A reel spindle turns in two ball bearings, and something must hold their inner rings apart.

- Bearings: 25 x 42 x 9 mm. Their outer rings rest against housing shoulders that hold them 16 mm apart.
- Spindle: 25.01 mm in diameter where the bearings sit, running straight through.
- Between the bearings the fixed housing has a 38 mm bore, which the part must not touch as it turns.
- An M6 end screw clamps both inner rings through the part, with up to 9 kN.
- It must not load the balls when the screw is tightened.

The need is 48 pieces a year. The place is greased and shielded.

The length is the size that matters. The outer rings stand 16 mm apart, so the inner rings must as well; a shorter spacer would let the end screw squeeze the balls sideways. Ordinary turning to 16 mm can leave it 0.1 mm short, so each spacer is faced to suit its own housing: the measured distance between the shoulders, plus 0 to 0.02 mm with the plating on, and both ends square to the bore.

The bore is 25.2 mm, which slides over the 25.01 mm spindle without locating on it. The outside is 29 mm, so the part bears on the inner rings near their bores and clears the housing by 4.5 mm all round.

Chamfers of 0.3 mm keep burrs off the bearing faces. They leave an end face from 25.8 to 28.4 mm, or 111 mm². Under 9 kN that is 81 MPa, which free-cutting steel carries easily. Bar stock, turned and bored, is the shortest way to such a ring, and nickel plating keeps it clean.

The part in OpenSCAD (millimetres):

```openscad
// Bearing spacer.

$fn = 96;

BEARING_BORE = 25;
BEARING_WIDTH = 9;
HUB_Z = [109, 143];
INNER_LAND = 29;

hub_mid = (HUB_Z[0] + HUB_Z[1]) / 2;
hub_size = HUB_Z[1] - HUB_Z[0];

function pair(offset, about = 0) = [about - offset, about + offset];

// Revolves a profile of [diameter, z] about z.
module turned(profile) {
    rotate_extrude()
        polygon([for (p = profile) [p[0] / 2, p[1]]]);
}

module ring(bore, diameter, z, edge) {
    lo = z[0];
    hi = z[1];
    turned([
        [diameter - 2 * edge, lo],
        [diameter, lo + edge],
        [diameter, hi - edge],
        [diameter - 2 * edge, hi],
        [bore + 2 * edge, hi],
        [bore, hi - edge],
        [bore, lo + edge],
        [bore + 2 * edge, lo]
    ]);
}

ring(BEARING_BORE + 0.2, INNER_LAND, pair(hub_size / 2 - BEARING_WIDTH, hub_mid), 0.3);
```
